A travelling inductive switch, M18 with 5 mm range, must be tripped 250 mm before the carriage meets its buffers, and stay tripped for the 40 mm in which they give way. The switch's axis runs 125 mm above the underside of a steel box beam, and its face passes 15.7 mm from the beam's side. The target goes on that side, where two M5 holes, 180 mm apart, are tapped at a height of 107 mm; the switch passes the point midway between them 104.5 mm before the buffers are met at one end of the track, and 99.5 mm before at the other. The trip point must be adjustable by 15 mm either way. There is a deck at 93 mm and a ledge at 152 mm, overspray settles on everything, and 120 are needed a year.

Steel gives an inductive switch its full range, and flat bar already has the right faces. I saw C45 bar, 38.1 x 12.7 mm, to 320 mm: 250 for the warning, 15 for the adjustment, 40 for the buffers and 15 to spare. A 300 mm bar leaves no room for the adjustment: slid 15 mm to trip earlier, it ends 150 - 104.5 - 15 = 30.5 mm past the meeting with the buffers, and the switch lets go 9.5 mm too soon.

On the holes as they are, the longer bar would trip 10 mm early. I therefore ask the beam's designer to move the two holes 10 mm toward the buffers, at each end of the track. The switch then passes the point midway between them 94.5 mm before the buffers are met, or 89.5 mm at the other end. Slid 15 mm to trip earlier, the dog ends at least 160 - 94.5 - 15 = 50.5 mm past the meeting, 10.5 mm more than the buffers need.

The 12.7 mm thickness leaves a gap of 3 mm to the switch, inside its 5 mm. Beyond the dog the switch sees only the beam, 15.7 mm away, and lets go.

Two milled slots give the 15 mm of adjustment each way. They are stepped, 5.5 mm wide right through and 9.5 mm wide for the first 6.5 mm, so that the screw heads lie 1.5 mm below the face. The slots run 8 mm from the lower edge. Their upper rim is at 112 mm, while the switch's track starts at 116, so it sees unbroken steel all the way. The dog is blackened.

The model, in FreeCAD:

```python
"""Limit dog: x runs along the beam from midway between its two holes, y up from their height, z away from the beam, with 0 at the face toward the switch."""

import FreeCAD as App
import Part
from FreeCAD import Vector

CLEAR = {4: 4.5, 5: 5.5, 6: 6.6, 8: 9, 10: 11, 12: 14, 16: 17.5}  # clearance holes
DOG_L = 320
DOG_W = 38.1
DOG_T = 12.7
DOG_SCREWS = (-90, 90)
DOG_EDGE = 8
DOG_SLIDE = 15
DOG_SINK_D = 9.5
DOG_SINK = 6.5


def slot(x, width, depth):
    """A slot along x, centred on x, cut down from z = 0."""
    r = width / 2
    x0, x1 = x - DOG_SLIDE, x + DOG_SLIDE
    wire = Part.Wire([
        Part.LineSegment(Vector(x0, -r, 0), Vector(x1, -r, 0)).toShape(),
        Part.Arc(Vector(x1, -r, 0), Vector(x1 + r, 0, 0), Vector(x1, r, 0)).toShape(),
        Part.LineSegment(Vector(x1, r, 0), Vector(x0, r, 0)).toShape(),
        Part.Arc(Vector(x0, r, 0), Vector(x0 - r, 0, 0), Vector(x0, -r, 0)).toShape(),
    ])
    return Part.Face(wire).extrude(Vector(0, 0, -depth))


dog = Part.makeBox(DOG_L, DOG_W, DOG_T, Vector(-DOG_L / 2, -DOG_EDGE, -DOG_T))
for width, depth in ((CLEAR[5], DOG_T), (DOG_SINK_D, DOG_SINK)):
    for x in DOG_SCREWS:
        dog = dog.cut(slot(x, width, depth))

result = dog
Part.show(result)
```
